Guard fences beside a loading bay have frames of welded aluminium tube, 44.45 mm square with 6 mm corner radii. The fields between posts and rails must be closed.

- Clear field: 798.1 mm between posts, 814.4 mm between rails.
- The closing piece stands back from the posts' outer face, clear of their corner radii, and joins their flat sides.
- Some fields carry devices on welded M6 studs. The heaviest is a touch panel of 7.5 kg, 540 mm wide, which stands about 30 mm proud. Cable clips are stuck on either face.
- No opening for fingers or hands.
- The fence is moved by hand during installation, so weight counts: at most 5 kg a field.
- Indoor use, painted.
- Two fences with two such fields each make four a machine, 80 a year.

The frame is aluminium and is welded, so the infill must be a weldable aluminium too. 5052-H32 sheet keeps good strength beside a weld. At 2.28 mm it weighs about 4 kg; steel of the same thickness would weigh over 11 kg.

The thickness also has to take M6 weld studs. The touch panel's 74 N, some 15 mm in front of the sheet, adds only about 1 N·m, which is little for a sheet held at its edges.

The piece is a rectangle, 796.1 × 812.4 mm, with its corners taken off, laser-cut and left unpierced, so one part serves fields with and without devices. Leads stay on the surface under stuck-on clips.

A sheet cut to the nominal field, 798.1 × 814.4 mm, would have no clearance: a frame that is welded slightly small would need the sheet's edge eased. Weld shrinkage makes that the common case, and square corners would meet the weld beads between post and rail. So the sheet is cut 2 mm smaller each way, with 5 mm taken off each corner. The 1 mm left at each edge is bridged by the weld and lets no finger through. The hole left in each corner of the field, 7 mm along post and rail, passes a rod of about 4 mm at most. Being flat, it can be set back far enough to meet the posts on their flat sides.

CAD program (CadQuery, mm):

```python
"""Return infill, drawn lying flat: X runs from post to post, Y up from the lower rail, and a lower corner of the field is at the origin."""

import cadquery as cq

GUARD = 44.45
WING_Y = 28
WING_RETURN = 915
WING_TOP = 1920
WING_RAILS = [180, (180 + WING_TOP - GUARD / 2) / 2, WING_TOP - GUARD / 2]  # heights of the three rails' centre lines over the floor
INFILL_H, INFILL_T = WING_RAILS[1] - WING_RAILS[0] - GUARD, 2.28
RETURN_RAIL_LENGTH = WING_RETURN - WING_Y - 2 * GUARD
INFILL_GAP, INFILL_CORNER = 1, 5  # clearance at each edge for weld shrinkage; taken off each corner, clear of the frame's weld beads


length = RETURN_RAIL_LENGTH - 2 * INFILL_GAP
width = INFILL_H - 2 * INFILL_GAP
t = INFILL_T

sheet = (
    cq.Workplane("XY", origin=(INFILL_GAP, INFILL_GAP, 0))
    .box(length, width, t, centered=False)
    .edges("|Z")
    .chamfer(INFILL_CORNER)
)

result = sheet
```
